A small aluminium box on the back of a robot's base holds the board that reads the motors' angle sensors. It needs a removable lid that also carries the data socket.

Requirements, measured from the middle of the box and seen from outside:

- Box rim 112 × 102 mm, corners R5.
- M4 threads, 10 deep, at (±51, ±46).
- Flat gasket between, 0.8 mm when squeezed.
- Data socket at (35, −33): M16 × 1.5, 12 mm of thread, clamped by a 3 mm nut from inside.
- Plugging and pulling: about 50 N.
- IP54, among welding dust.
- 400 a year.

A flat plate does this job. It follows the rim, 112 × 102 mm with 5 mm corners, so no edge stands out to catch a cable.

At 3 mm the lid and the nut use 6 mm of the socket's 12 mm thread, and the plate takes the 50 N pull without a stiffener. An M4 × 10 screw still reaches 6.2 mm into the box. The socket's hole is 16.5 mm, and the four screw holes are 4.5 mm.

Aluminium 5052 matches the box, so lid and box make no pair of unlike metals, and a scratch in the coat does not rust. The outline and all five holes come from one laser cut. Tumbling takes off the burrs that would cut the gasket, and powder coating finishes it.

The model, in FreeCAD:

```python
"""Resolver lid."""

import FreeCAD as App
import Part
from FreeCAD import Vector

CLEAR = {3: 3.4, 4: 4.5, 5: 5.5, 6: 6.6, 8: 9, 10: 11, 12: 13.5, 20: 22}


def grid(xs, ys):
    return [(x, y) for x in xs for y in ys]


LID_T = 3
RDC_W = 112
RDC_H = 102
RDC_LID_TAPS = grid((5 - RDC_W / 2, RDC_W / 2 - 5), (5 - RDC_H / 2, RDC_H / 2 - 5))
DATA_AT = (35, -33)

lid = Part.makeBox(RDC_W, RDC_H, LID_T, Vector(-RDC_W / 2, -RDC_H / 2, 0))
lid = lid.makeFillet(5, [e for e in lid.Edges if e.BoundBox.ZLength > LID_T / 2])

holes = [Part.makeCylinder(CLEAR[4] / 2, LID_T + 2, Vector(x, y, -1)) for x, y in RDC_LID_TAPS]
holes.append(Part.makeCylinder(8.25, LID_T + 2, Vector(*DATA_AT, -1)))
lid = lid.cut(holes)

result = lid
Part.show(result)
```
